Design the wheel centre for a three-wheeled toy of 112 g; all three wheels use it, so 90,000 are needed a year. It goes by hand onto a plastic cross axle, 4.8 mm across with 1.85 mm arms, and must stay there by friction while it passes on up to 7 mN m. The rear axle enters from the inner side and ends 4.5 mm beyond the wheel's middle plane; the front axle passes right through. A soft hollow tyre stretches over it: 13.6 mm wide, 17.1 mm in the bore, with two beads 2.5 mm wide at its edges and a cavity 24.6 mm across between them. The front wheel runs in a fork 16.2 mm wide, and the rubber must never rub there.

Grip on the axle is the delicate point: a stiff bore that holds well is too hard for a child to push on. The 7 mm nave is therefore slit, 1.2 mm wide, from the inner side, to spring open. The bore is 0.09 mm tight across the slit, over just 2 mm near the slit's open end. Elsewhere it is free, and the cross carries the torque on its flanks.

The spokes are kept low, to end 6.5 mm below the hub's inner face. If they rose to 0.5 mm below the slit's open end, they would tie both halves of the nave to the rim, with one straight behind each gripping tip, and it could hardly spring. As it is, each half of the nave is free over the 4.5 mm from the spokes to the middle of the grip, and about 15 N bends it out by its 0.045 mm. With a friction of 0.2 on two tips, the wheel goes on and holds with some 6 N, five times the toy's weight.

The hub is 14 mm wide, 0.2 mm more than the tyre on each side, so it meets the fork first. The beads sit on 17.6 mm seats, stretched by 0.5 mm. Between them a ridge of 19.4 mm keeps the tyre from walking off; its ends are sloped to let the beads over.

It is injection moulded in ABS. A 4.6 mm dish outside leaves a web of 1.2 mm. The six spokes inside, 3.1 mm wide, stand 1.7 mm above the web, and grooves 1.5 mm deep and 1.7 mm wide part them almost down to it, into ribs 0.7 mm thick. That is 0.6 of the web's thickness, as ribs should be against sink marks in the dish; grooves 1 mm wide would leave 0.9 of it. Tall spokes would be worse still: under the same 1.5 mm grooves they would be solid for 6.2 mm. The mould parts on the ridge, where the tyre hides line and gate.

The part in CadQuery (millimetres):

```python
"""Hub. Dished toward -z, with six twin spokes toward +z."""

import math
import cadquery as cq

PLAY = 0.2  # by which the hub stands out past the tyre on each side; also the size of small chamfers
EDGE = 0.1
DRAFT = 0.6  # on walls that slide out of a mould
SLIP = 0.05  # where two pieces only lie against each other
OVER = 1  # by which a cut starts outside its face
AXLE_D = 4.8
AXLE_ARM = 1.85
GRIP = 0.09  # a cross bore is so much shorter than its axle, across one pair of tips
LOBE_R = 0.7
HUB_W = 14
TYRE_W = HUB_W - 2 * PLAY  # so that the hub, not the rubber, meets the fork
TYRE_WALL = 2.5
RIM_D, RIM_BORE, RIM_LIP_D, RIM_LIP_H = 17.6, 14.2, 15.2, 1.0
RIDGE_D, RIDGE_RAMP = 19.4, 0.5  # between the tyre's beads
DISH_DEPTH, HUB_WEB = 4.6, 1.2
NAVE_D, NAVE_RISE = 7.0, 1.2
NAVE_SLIT_W, HUB_GRIP_Z, HUB_GRIP_L = 1.2, 4, 2  # the slit, and the grip near its open end
SPOKES, SPOKE_W, SPOKE_DROP = 6, 3.1, 6.5  # so low that the nave is free to spring
SPOKE_GROOVE_W, SPOKE_GROOVE_H = 1.7, 1.5  # leaves ribs of 0.6 of the web, against sink marks
BOLT_D, BOLT_CIRCLE, BOLT_DEPTH = 1.2, 10.6, 0.4


def lean(height, draft=DRAFT):
    """How far a drafted wall leans in over a height."""
    return height * math.tan(math.radians(draft))


def cross_bore(wider=0, grip=GRIP):
    """Its flanks carry the torque, with play. It grips on the two tips along y; the hub turns it by 90 degrees, so that they lie across the slit."""
    a = (AXLE_ARM + SLIP) / 2 + wider
    rx, ry = (AXLE_D + SLIP) / 2 + wider, (AXLE_D - grip) / 2 + wider
    x, y = math.sqrt(rx**2 - a**2), math.sqrt(ry**2 - a**2)  # where the tips meet the flanks
    lobe = LOBE_R - wider
    b, m = a + lobe, a + lobe * (1 - math.sqrt(0.5))  # end and middle of the rounded inner corners
    return (
        cq.Workplane("XY")
        .moveTo(x, -a).threePointArc((rx, 0), (x, a))
        .lineTo(b, a).threePointArc((m, m), (a, b))
        .lineTo(a, y).threePointArc((0, ry), (-a, y))
        .lineTo(-a, b).threePointArc((-m, m), (-b, a))
        .lineTo(-x, a).threePointArc((-rx, 0), (-x, -a))
        .lineTo(-b, -a).threePointArc((-m, -m), (-a, -b))
        .lineTo(-a, -y).threePointArc((0, -ry), (a, -y))
        .lineTo(a, -b).threePointArc((m, -m), (b, -a))
        .close()
        .val()
    )


half, ridge = HUB_W / 2, TYRE_W / 2 - TYRE_WALL - EDGE
floor = DISH_DEPTH - half
web = floor + HUB_WEB
spoke_at, spoke_l = (NAVE_D + RIM_LIP_D) / 4, (RIM_LIP_D - NAVE_D) / 2

rim = [
    (RIDGE_D / 2 - PLAY, ridge - RIDGE_RAMP),
    (RIM_D / 2, ridge),
    (RIM_D / 2 - lean(half - PLAY - ridge), half - PLAY),
    (RIM_D / 2 - lean(half - ridge) - PLAY, half),
]
dish = [
    (0, floor - NAVE_RISE),
    (NAVE_D / 2 - PLAY, floor - NAVE_RISE),
    (NAVE_D / 2, floor),
    (RIM_BORE / 2 - lean(DISH_DEPTH), floor),
    (RIM_BORE / 2, RIM_LIP_H - half),
    (RIM_LIP_D / 2 - PLAY, RIM_LIP_H - half),
    (RIM_LIP_D / 2, -half),
]
room = [  # the room between nave and rim
    (RIM_LIP_D / 2, half),
    (RIM_LIP_D / 2 - lean(half - web), web),
    (NAVE_D / 2 + lean(half - web), web),
    (NAVE_D / 2, half),
]
outline = dish + [(r, -z) for r, z in rim[::-1]] + [(RIDGE_D / 2, 0)] + rim + room + [(0, half)]
body = cq.Workplane("XZ").polyline(outline).close().revolve(360, (0, 0, 0), (0, 1, 0))

spokes = (
    cq.Workplane("XY", origin=(0, 0, web))
    .polarArray(spoke_at, 0, 360, SPOKES)
    .rect(spoke_l + OVER, SPOKE_W)
    .extrude(half - SPOKE_DROP - web, taper=DRAFT)
)
grooves = (
    cq.Workplane("XY", origin=(0, 0, half - SPOKE_DROP))
    .polarArray(spoke_at, 0, 360, SPOKES)
    .rect(spoke_l - 2 * PLAY, SPOKE_GROOVE_W)
    .extrude(-SPOKE_GROOVE_H, taper=DRAFT)
)
bolts = (
    cq.Workplane("XY", origin=(0, 0, floor))
    .polarArray(BOLT_CIRCLE / 2, 0, 360, SPOKES)
    .circle(BOLT_D / 2)
    .extrude(BOLT_DEPTH)
)
# the nave is slit between the spokes and stands free above them, so that it springs on its axle
slit = (
    cq.Workplane("XY", origin=(0, 0, half))
    .rect(NAVE_SLIT_W, NAVE_D + 2 * OVER)
    .extrude(web - half, taper=DRAFT)
)

# the cross bore grips across the slit, near its open end, and widens toward both mouths
ramp, top = HUB_GRIP_Z - HUB_GRIP_L, HUB_GRIP_Z + HUB_GRIP_L
sections = [
    cross_bore(wider, grip).translate(cq.Vector(0, 0, z))
    for z, wider, grip in (
        (-half, lean(half + ramp), -SLIP),
        (ramp, 0, -SLIP),
        (HUB_GRIP_Z, 0, GRIP),
        (top, 0, GRIP),
        (half, lean(half - top), -SLIP),
    )
]
bore = cq.Workplane(obj=cq.Solid.makeLoft(sections, True)).rotate((0, 0, 0), (0, 0, 1), 90)

result = body.union(spokes).cut(grooves).cut(bolts).cut(slit).cut(bore)
```
